Two toothed iron cores, each 7.5 mm long, carry a magnet's flux to the stator in a stepping motor. This is the sheet that repeats in them.

About the shaft axis: the stator's bore is 35 mm, with teeth at 7.2° pitch and gaps of 1.35 mm between them; run 0.06 mm clear of it. The shaft's seat is knurled, 12.55 mm across with a flat 5.625 mm from the axis, and the core is pressed on. The second core is fitted the other way up on a flat 90° further round, and its teeth must then face the first core's gaps. A ring magnet, 31 x 14 mm, lies against one end.

Both cores together pass 0.77 N m, at up to 1,000 r/min. The sheets must stay in line through pressing and grinding. 28 go in each motor: 560,000 a year. A different sheet, the 15th, ends each core away from the magnet, with holes for the last pegs.

One sheet can serve both cores, since 90° is 12.5 teeth of 7.2°. With the teeth laid out symmetrically about the bore's flat, a core turned over on the second flat shows teeth where the first has gaps.

The 50 teeth match the stator's: gaps 1.35 mm wide at the rim and 0.8 mm deep, with 25° flanks, leaving tips of about 0.84 mm. The teeth widen inward because their roots carry the most flux. The finished diameter, 34.88 mm, gives the 0.06 mm gap.

The bore is 12.5 mm with its flat at 5.6 mm, 0.05 mm tight on the seat, so shape as well as friction passes the torque.

M400-50A, 0.5 mm thick, is stamped in a progressive die. Four 2 mm holes on a 24 mm circle take the die's pilots. Between them, four pegs 0.25 mm high press into the next sheet and keep the teeth in line.

CAD program (build123d, mm):

```python
"""Rotor lamination."""

import functools
import math
from build123d import *

SHEET = 0.5
PEG_D, PEG_H = 2, 0.25  # half-sheared pegs interlock the sheets; their bare flanks earth each sheet to the next
PEG_PRESS = 0.02
BORE_D = 35
AIR_GAP = 0.06
ROTOR_D = BORE_D - 2 * AIR_GAP
ROTOR_TEETH = 50
TOOTH_PITCH = 360 / ROTOR_TEETH
TOOTH_GAP, TOOTH_H, TOOTH_FLANK = 1.35, 0.8, 25  # the teeth widen toward their roots, which saturate later
PUNCH_R = SHEET / 2
SEAT_D = 12.5
SEAT_FLAT = 5.6  # from the axis; a rotor sheet is symmetric about its flat, so it fits either way up
JIG_CIRCLE, JIG_D = 24, 2  # four holes for the die's pilots, with the pegs between them
BASE = (Align.CENTER, Align.CENTER, Align.MIN)


def polar(radius, angle):
    return radius * math.cos(math.radians(angle)), radius * math.sin(math.radians(angle))


def spun(point, angle):
    return tuple(Vector(point).rotate(Axis.Z, angle))[:2]


ROTOR_PEGS = [polar(JIG_CIRCLE / 2, 45 + 90 * k) for k in range(4)]


def gap_points(radius, way, angle):
    """The gap between two teeth whose tips lie on radius, and whose roots lie outward (way 1) or inward (-1): the punch's four corners."""
    return [spun((radius + way * depth, side * way * (TOOTH_GAP / 2 - depth * math.tan(math.radians(TOOTH_FLANK)))), angle) for depth, side in ((-SHEET, -1), (TOOTH_H, -1), (TOOTH_H, 1), (-SHEET, 1))]


def tooth_gaps(radius, way, angles):
    with BuildSketch() as gap:
        Polygon(*gap_points(radius, way, 0), align=None)
        fillet(gap.vertices(), PUNCH_R)
    return [Rot(0, 0, a) * gap.face() for a in angles]


def interlocked(outline, pegs):
    """A sheet with a peg above and a pit below at each of the points."""
    with BuildPart() as sheet:
        extrude(outline, amount=SHEET)
        with Locations(*pegs):
            Cylinder((PEG_D - PEG_PRESS) / 2, PEG_H, align=BASE, mode=Mode.SUBTRACT)
            with Locations((0, 0, SHEET)):
                Cylinder(PEG_D / 2, PEG_H, align=BASE)
    return sheet.part


ROTOR_GAP_ANGLES = [TOOTH_PITCH * (k + 0.5) for k in range(ROTOR_TEETH)]


@functools.cache
def rotor_outline():
    with BuildSketch() as outline:
        Circle(ROTOR_D / 2)
        add(tooth_gaps(ROTOR_D / 2, -1, ROTOR_GAP_ANGLES), mode=Mode.SUBTRACT)
        with BuildSketch(mode=Mode.SUBTRACT):
            Circle(SEAT_D / 2)
            split(bisect_by=Plane.XZ.offset(-SEAT_FLAT))
        with PolarLocations(JIG_CIRCLE / 2, 4):
            Circle(JIG_D / 2, mode=Mode.SUBTRACT)
    return outline.sketch


@functools.cache
def make_rotor_lamination():
    return interlocked(rotor_outline(), ROTOR_PEGS)


result = make_rotor_lamination()
```
